A drone's nose camera is tilted by hand and hangs in a two-part hanger. Design its right half; 200,000 a year.

Datum: middle of the tilt axis; x left, y aft, z up, in mm.

- Left half: meets yours at x = 0. Its pin, 2.4 in diameter and 2.5 long, enters at (y 5.5, z -6).
- Post above: 12 in diameter outside, bore 10.0 in diameter with flats at x = ±3.75, mouth centred at (y -2.2, z 20.8), step 4.6 further up, leaning 15° aft as it rises. The wires leave it aft through a slot 5.4 wide, which starts 3.35 above the mouth.
- A 1.4 screw comes from the left along (y -1.6, z 22.8) and ends at x = -3.3.
- Camera: pin 2.8 in diameter to x = -10.7, with a 3.6 journal from -8.6 to -9.6 that carries a 3.5 x 1 O-ring. Its 17 mm ring has its back face at y = 0.

The O-ring must hold the tilt. Your half stops the camera at 10° up and 15° down. Four 0.45 wires run hidden from camera to post. Landing load: 1.3 N.

Splitting the hanger at x = 0 lets it close over the camera's pins and lays the wire way open for threading. Each half is then a hollow ABS moulding with walls of about 1 mm.

The upper end is half a spigot, 9.8 mm across with a flat at 3.65 mm, so the post's flats stop it turning. The screw bites in a 1.1 mm pilot here and draws both halves together inside the post. Lower down, the left half's pin is pressed into a six-sided hole, 2.34 mm across its flats. Only the flats crush, so the fit tolerates some scatter.

The pivot boss is 7 mm across, with a 3 mm hole for the camera's pin. Its counterbore is 5.1 mm wide. Over the 3.6 mm journal this leaves 0.75 mm for a 1 mm cord, a squeeze of a quarter, which gives the friction.

The yoke's front rim slopes back 10° above the axis and 15° below it, and so forms both stops without extra pieces.

CAD program (CadQuery, mm):

```python
"""Gimbal right."""

import math
import cadquery as cq

PILOT_D = 1.1
CLEAR_D = 1.6
LEAD_IN = 0.3
PLAY = 0.1
NOSE_UP, BODY_AT = 15, (0, -0.6, 45.9)
WALL = 1
CASE_WALL = 1.05
BOARD_T = 0.8
VIDEO_Z = -7.1
SH_H = 2.9
POST_Y, POST_D, POST_TOP, POST_END = -25.6, 12, 0.5, -9
SPIGOT_D = 9.9
SPIGOT_FLAT = 3.7
SPIGOT_TOP = -4.4
POST_STEPS = [(12.8, -11.7), (12, -13), (11.2, -17)]  # the gimbal's collar: diameter, lower end
POST_BOTTOM = POST_STEPS[-1][1]
CROSS_SCREW_Z = -7
POST_KEY_W = 4
CLASP_Z, CLASP_Y = (-10.2, -7.9), -32.8
ARM_W, ARM_TOP, CAMERA_LEAD_Z = 9.6, -13.6, VIDEO_Z + BOARD_T + SH_H / 2
PIVOT_AT = (0, -25.5, 23)
TILT_UP, TILT_DOWN = 10, 15
YOKE_X, YOKE_Z, YOKE_FLAT, YOKE_SIDE_BACK, YOKE_BACK, HANGER_FRONT = 10.2, 8.6, 4.3, 4.8, 7.9, 5
YOKE_BOSS_D = 7
YOKE_BOSS_IN = 8.7
YOKE_BOSS_OUT = 10.8
PIN_HOLE_D = 3
GLAND_D = 5.1
GLAND_DEEP = 1.2
DOWEL_AT, DOWEL_D, DOWEL_L, DOWEL_FLATS = (5.5, -6), 2.4, 2.5, 2.34  # a round pin crushes the flats of a six-sided hole
BODY = cq.Location(BODY_AT, (1, 0, 0), -NOSE_UP)
PIVOT = cq.Location(PIVOT_AT)
SIDES = (1, -1)


def facet(corners, inside, inset=0):
    """The plane through three corners, facing away from the point inside."""
    a, b, c = (cq.Vector(*p) for p in corners)
    normal = (b - a).cross(c - a).normalized()
    if normal.dot(a - cq.Vector(*inside)) < 0:
        normal = normal * -1
    return cq.Plane(a - normal * inset, normal=normal)


POST = PIVOT.inverse * BODY  # the fuselage's frame, seen from the tilt axis


def on_post(y, z):
    """Y and z of a point given in the fuselage's frame."""
    return (POST * cq.Location((0, y, z))).toTuple()[0][1:]


def post_block(y0, y1, z0, z1, width):
    """A block from the middle plane outwards, square to the post."""
    block = cq.Workplane("XY").box(width, y1 - y0, z1 - z0, centered=False).translate((0, y0, z0))
    return cq.Workplane(obj=block.val().moved(POST))


def cone(y, z, d, height, taper, x=0):
    """A cone along x that starts with diameter d."""
    end = d / 2 - height * math.tan(math.radians(taper))
    return cq.Workplane(obj=cq.Solid.makeCone(d / 2, end, height, cq.Vector(x, y, z), cq.Vector(1, 0, 0)))


def gimbal_body(inset=0):
    """The left half of spigot, collar, arm, hanger and yoke, as a solid."""
    top, bottom, front, back = SPIGOT_TOP - PLAY + inset, POST_BOTTOM + inset, HANGER_FRONT + inset, YOKE_BACK - inset
    steps = [(POST_STEPS[-1][0] - 2 * inset, POST_BOTTOM)] if inset else POST_STEPS

    def on_arm(y, z):
        y0, z0 = on_post(POST_Y, z)
        return (y, z0 - (y - y0) * math.tan(math.radians(NOSE_UP)))

    # spigot and collar, upright in the fuselage's frame
    beyond_flat = cq.Workplane("YZ", origin=(SPIGOT_FLAT - inset - PLAY / 2, POST_Y, 0)).rect(20, 40).extrude(10)
    post = (
        cq.Workplane("XY", origin=(0, POST_Y, POST_BOTTOM))
        .circle((SPIGOT_D - 2 * inset - PLAY) / 2)
        .extrude(top - POST_BOTTOM)
        .cut(beyond_flat)
    )
    start = POST_END - inset
    for d, end in steps:
        post = post.union(cq.Workplane("XY", origin=(0, POST_Y, end)).circle(d / 2).extrude(start - end))
        start = end
    ends = cq.Workplane("YZ", origin=(0, POST_Y, (bottom + top) / 2)).rect(20, top - bottom).extrude(10, taper=0.6)
    post = cq.Workplane(obj=post.intersect(ends).val().moved(POST))

    # yoke, a convex body bounded by flat facets
    side, flat = (YOKE_X, YOKE_SIDE_BACK, YOKE_FLAT), (ARM_W / 2, YOKE_BACK - PLAY, YOKE_Z - PLAY)
    facets = [
        (side, (YOKE_X, 0, YOKE_FLAT), (YOKE_X, 0, 0)),
        ((0, YOKE_BACK, 0), (0, YOKE_BACK, 1), flat[:2] + (0,)),
        (side, side[:2] + (0,), flat),
    ]
    for s in SIDES:
        for f in ((side, (YOKE_X, 0, YOKE_FLAT), flat), (flat, (ARM_W / 2, 0, flat[2]), (0, 0, YOKE_Z))):
            facets.append([(x, y, s * z) for x, y, z in f])
    body = cq.Workplane("XY").box(20, 20 + YOKE_BOSS_D, 40, centered=False).translate((0, -YOKE_BOSS_D, -20))
    for corners in facets:
        body = body.cut(cq.Workplane(facet(corners, (1, 1, 0), inset)).rect(200, 200).extrude(100))

    # arm and hanger
    arm_top = ARM_TOP - inset
    arm = [on_post(POST_Y, bottom), on_arm(back, bottom), on_arm(back, arm_top), on_post(POST_Y, arm_top)]
    hanger = [(front, YOKE_FLAT), (back, YOKE_FLAT), on_arm(back, arm_top), on_arm(front, arm_top)]
    arm, hanger = (
        cq.Workplane("YZ").polyline(points).close().extrude(ARM_W / 2 - inset, taper=0.6) for points in (arm, hanger)
    )
    return body.union(arm.union(hanger)).union(post)


def gimbal_half():
    """Built as the left half."""
    cross = on_post(POST_Y, CROSS_SCREW_Z)
    rim = lambda angle, s: (12 * math.tan(math.radians(angle)), s * 12)

    # bosses for the screw and the dowel
    inside = (
        cone(*cross, CLEAR_D + 2 * CASE_WALL, POST_D / 2, -0.6)
        .union(cone(*DOWEL_AT, DOWEL_D + 2 * WALL, YOKE_X, -0.6))
        .intersect(gimbal_body(WALL / 2))
    )
    half = (
        gimbal_body()
        .union(post_block(CLASP_Y, POST_Y - POST_D / 2 - PLAY, *CLASP_Z, POST_KEY_W / 2))
        .union(post_block(CLASP_Y, POST_Y - SPIGOT_D / 2, CLASP_Z[0], POST_END, POST_KEY_W / 2))
        .cut(gimbal_body(WALL))
        .union(inside)
    )

    # the rim is cut back to the angles at which it stops the camera
    rim_top = YOKE_Z + 0.5
    swing = [(0, 0), rim(TILT_DOWN, -1), (-10, -12), (-10, rim_top), (rim_top * math.tan(math.radians(TILT_UP)), rim_top)]
    half = half.cut(cq.Workplane("YZ").polyline(swing).close().extrude(YOKE_X + 1))

    boss = cq.Workplane("YZ", origin=(YOKE_BOSS_IN, 0, 0))
    half = (
        half.union(boss.circle(YOKE_BOSS_D / 2).extrude(YOKE_BOSS_OUT - YOKE_BOSS_IN))
        .cut(boss.circle(PIN_HOLE_D / 2).extrude(YOKE_BOSS_OUT - YOKE_BOSS_IN))
        .cut(boss.circle(GLAND_D / 2).extrude(GLAND_DEEP))
        .cut(cone(0, 0, GLAND_D + LEAD_IN, LEAD_IN, 30, x=YOKE_BOSS_IN))
    )

    dowel = cq.Plane((0, *DOWEL_AT), xDir=(0, 0, 1), normal=(1, 0, 0))
    return (
        half.cut(post_block(POST_Y + POST_D / 4, POST_Y + POST_D, CAMERA_LEAD_Z - 0.8, POST_TOP, 1.4))
        .cut(cq.Workplane("YZ", origin=(0, *cross)).circle(PILOT_D / 2).extrude(SPIGOT_FLAT))
        .cut(cq.Workplane(dowel).polygon(6, DOWEL_FLATS / math.cos(math.radians(30))).extrude(DOWEL_L + LEAD_IN))
    )


part = gimbal_half()

result = part.mirror("YZ")
```
